- Outer tube of a machine cutting torch. It joins head to tail, and the torch slides in its holder by it.
- Datum: the head's shoulder, measured upward.
- Head: 25.9 mm spigot, 20 long, brazed in; below the shoulder the head is 27.9 mm across.
- Tail: 25.9 mm spigot, 8 long, brazed in at the top.
- Holder: split clamp bore, 28 mm across and 38 long; 66 mm of height travel is wanted.
- A toothed rack lies along the outside. Its M3 screws enter the head 9 mm above its shoulder and the tail 4 mm below its shoulder.
- The tail has a 3.4 mm vent 4.5 mm below its shoulder, 110° round from the rack.
- Three 5 mm gas tubes run inside from head to tail, their middles 9.5 mm from the axis.
- Close to flame and slag; hose drag about 5 N. 500 a year.

Holder and travel together need 38 + 66 = 104 mm of straight way. The barrel gives 100 and the head's own 27.9 mm body the last 4, so the torch gets no longer than needed.

I saw it from 304 tube. Stainless stands the heat of brazing and flame, and slag wipes off its polished surface. Centreless grinding brings the outside to 27.94 mm, 0.06 under the holder's bore: free to slide, yet gripped when the clamp closes. The 26 mm bore leaves 0.1 mm for solder at the spigots. Hose drag of 5 N hardly loads the wall of nearly 1 mm; the clamp's squeeze is the larger load, spread over 38 mm of length.

Two 3.4 mm holes pass the rack screws, which thread into the solid ends, not into the thin wall. A third meets the tail's vent, so air escapes during brazing and a gas leak inside shows later. In the lowest 3 mm of travel the holder covers this hole, so look for leaks with the torch higher.

The model, in build123d:

```python
"""Torch barrel, along z from the cutting tip's end; the head's shoulder, from which the brief measures, is at z = 68."""

from collections import namedtuple
from math import cos, radians, sin, sqrt
from build123d import *

Bore = namedtuple("Bore", "at along d depth tap thread pitch ream sink", defaults=(0, 0, 0, False, 0))
FRONT = (-1, 0, 0)
POINT = 0.3  # height of a 118 degree drill point, in diameters


def sind(angle):
    return sin(radians(angle))


def cosd(angle):
    return cos(radians(angle))


def polar(radius, angle, z=0):
    return (radius * cosd(angle), radius * sind(angle), z)


def seat(at, along, across=None):
    """The place of a piece whose own z points along."""
    return Plane(origin=at, z_dir=along, x_dir=across).location


def half_section(outside, inside=()):
    """Half the section of a round piece, from rows of (diameter, z) or (diameter, z, radius of the arc that ends there)."""
    rows = [*outside, *reversed(inside or [(0, outside[0][1]), (0, outside[-1][1])])]
    points = [Vector(row[0] / 2, 0, row[1]) for row in rows]
    edges = []
    for a, b, row in zip(points, points[1:] + points[:1], rows[1:] + rows[:1]):
        if len(row) > 2:
            rise = row[2] - sqrt(row[2] ** 2 - (b - a).length ** 2 / 4)
            edges.append(Edge.make_three_point_arc(a, (a + b) / 2 + Vector(b.Z - a.Z, 0, a.X - b.X).normalized() * rise, b))
        elif (b - a).length > 1e-6:
            edges.append(Edge.make_line(a, b))
    return Face(Wire(edges))


def drill(bores):
    """Drills, reams, taps and countersinks the piece that is being built. Each hole is open from 0.5 before its start."""
    tools = []
    for b in bores:
        rows = [(b.sink, -0.5), (b.sink, 0), (b.d, (b.sink - b.d) / 2)] if b.sink else [(b.tap or b.d, -0.5)]
        rows += [(b.tap, b.thread), (b.d, b.thread)] if b.tap else []
        rows += [(b.d, b.depth), (0, b.depth + POINT * b.d)]
        tools.append(seat(b.at, b.along) * Solid.revolve(half_section(rows), 360, Axis.Z))
    if tools:
        add(tools, mode=Mode.SUBTRACT)


BARREL_D = 28
BARREL_PLAY = 0.06
BARREL_BORE = 26
BARREL = (68, 168)
VENT_ANGLE, VENT_Z, VENT_D = 110, 163.5, 3.4  # opens the barrel's inside to the air, for brazing and to show a leak
RACK_SCREW_Z = (77, 164)
BARREL_HOLES = [Bore((BARREL_D / 2, 0, z), FRONT, 3.4, 2) for z in RACK_SCREW_Z] + [Bore(polar(BARREL_D / 2, VENT_ANGLE, VENT_Z), polar(-1, VENT_ANGLE), VENT_D, 2)]
outside = [(BARREL_D - BARREL_PLAY, z) for z in BARREL]
inside = [(BARREL_BORE, z) for z in BARREL]
holes = BARREL_HOLES

with BuildPart() as piece:
    revolve(half_section(outside, inside), Axis.Z)
    drill(holes)

result = piece.part
```
